A stereo depth camera looks forward through a window in a robot's front panel and needs a support from the frame behind it. With heights taken from the floor, the frame offers an upright lip, facing forward, whose lower edge is at 304 mm and which has two M4 threads at 315 mm, 40 mm apart. The camera is 90 × 25 × 25 mm, weighs 72 g and has two M3 threads in its back, 45 mm apart; their line must sit at 270 mm, centred on the lip's threads. A battery slides out forward underneath, so nothing may hang below 250 mm. Allow for jolts of 5 g; 100 robots are built a year, with one camera each.

The lip faces forward and the camera's back rearward, both upright, so a flat plate between them joins them without a bend. It is laser-cut from 2 mm S235 and powder coated.

The plate is 64 mm wide and 66 mm tall, from 258 to 324 mm above the floor. The camera reaches half a millimetre lower, to 257.5 mm, which leaves 7.5 mm over the battery's way out. Two 4.5 mm holes meet the lip's threads. Two 3.4 mm holes, 45 mm lower, take the camera's screws from behind, where the lip has already ended and a key can reach.

Strength is no issue: at 5 g the camera pulls with 3.5 N. Even with that force square to the plate, the 55 mm left beside the upper holes sees 3.5 × 45 / (55 × 2² / 6), under 5 MPa. The corners are rounded to 4 mm.

CAD program (CadQuery, mm):

```python
"""Depth camera bracket. Hangs from the frame's upright lip, above the battery's way out."""

import cadquery as cq

SIDES = (-1, 1)
THIN_T = 2
CLEAR = {3: 3.4, 4: 4.5, 5: 5.5, 6: 6.6, 8: 9.0}


def pairs(points):
    return [(s * p[0], *p[1:]) for p in points for s in SIDES]


FRONT_SCREW = (120, 315)
DEPTH_WINDOW = (-52, 52, 253, 287, 8)
NOSE_Y = 253
DEPTH_SCREWS = pairs([(20, FRONT_SCREW[1])])
DEPTH_CAMERA_PITCH = 45
DEPTH_CAMERA_Z = (DEPTH_WINDOW[2] + DEPTH_WINDOW[3]) / 2
DEPTH_CAMERA_SCREWS = pairs([(DEPTH_CAMERA_PITCH / 2, DEPTH_CAMERA_Z)])

bottom, top = DEPTH_CAMERA_Z - 12, FRONT_SCREW[1] + 9

bracket = (
    cq.Workplane("XZ", origin=(0, NOSE_Y, 0))
    .center(0, (bottom + top) / 2)
    .rect(64, top - bottom)
    .extrude(-THIN_T)
    .edges("|Y")
    .fillet(4)
    .faces("<Y")
    .workplane(origin=(0, NOSE_Y, 0))
    .pushPoints(DEPTH_SCREWS)
    .hole(CLEAR[4])
    .pushPoints(DEPTH_CAMERA_SCREWS)
    .hole(CLEAR[3])
)

result = bracket
```
